Each folding arm of a spraying drone is locked by a stainless M8 swing bolt. I need the nut that the operator turns by hand, 9,600 a year.

Take the lug's face, where the nut seats, and the bolt's axis as datum. The bolt swings on a pin 25 mm below the face, ends 25 mm above the face and lies in an 8.4 mm slot that is open outward. On the open side a lip 3 mm high stands 9.8 mm from the axis, and its outer edge lies at 12.5 mm; it must trap the tightened nut. On the arm's side a wall stands 12.5 mm from the axis. Above it an ear faces the nut, 31.25 mm over the seat at 7 mm from the axis on that side, and slants away outward by 10 degrees.

Backed off, the nut must clear the lip so that the bolt swings out, yet the ear must keep it from leaving the bolt. It carries 3.6 kN at full thrust and is tightened with about 2 N m, often in wet gloves.

Two diameters solve the lip. A nose of 16 mm sits behind it. The 24 mm grip starts 4 mm up, above the lip, and still passes the wall by 0.5 mm.

Length settles the travel. At 25 mm the nut can back off 6.25 mm, five turns, before its end meets the ear. The lip is only 3 mm high, but the nut swings over it in an arc: the lip's outer edge lies √(28² + 12.5²) = 30.7 mm from the pin and the seat 25 mm, so the nut must back off 5.7 mm. That leaves 0.6 mm, about half a turn, so the operator must turn the nut back almost to the ear. Nearly 19 mm of thread stays engaged. The end tapers to 14 mm, so that it meets the ear close to the axis and swings clear.

The nut is turned from 7075-T6 bar, with the 15 mm cylinder knurled for wet gloves, and hard-anodised against wear and spray. Under the nose about 90 mm² bear on the slotted lug: 3,600 / 90 = 40 MPa, which is low for this alloy.

CAD program (FreeCAD, mm):

```python
"""Lock nut. Knurled hand nut; its nose sits behind the lip of the lug."""

import FreeCAD as App
import Part
from FreeCAD import Vector

LOCK_D = 8
LOCK_NUT_D = 24
LOCK_NUT_L = 25
LOCK_NOSE_D = 16
LOCK_NOSE_L = 4
LOCK_TAIL_D = 14


def turned(profile):
    """Revolves a profile of (radius, height) about Z."""
    points = [Vector(r, 0, z) for r, z in profile]
    face = Part.Face(Part.makePolygon(points + points[:1]))
    return face.revolve(Vector(0, 0, 0), Vector(0, 0, 1), 360)


LOCK_NUT_FRONT = [(LOCK_NOSE_D / 2 - 0.5, 0), (LOCK_NOSE_D / 2, 0.5), (LOCK_NOSE_D / 2, LOCK_NOSE_L), (LOCK_NUT_D / 2 - 1, LOCK_NOSE_L), (LOCK_NUT_D / 2, LOCK_NOSE_L + 1)]
LOCK_NUT_BACK = [(LOCK_NUT_D / 2, LOCK_NUT_L - 5), (LOCK_TAIL_D / 2, LOCK_NUT_L)]

hand_nut = turned([(LOCK_D / 2, 0), *LOCK_NUT_FRONT, *LOCK_NUT_BACK, (LOCK_D / 2, LOCK_NUT_L)])

result = hand_nut
Part.show(result)
```
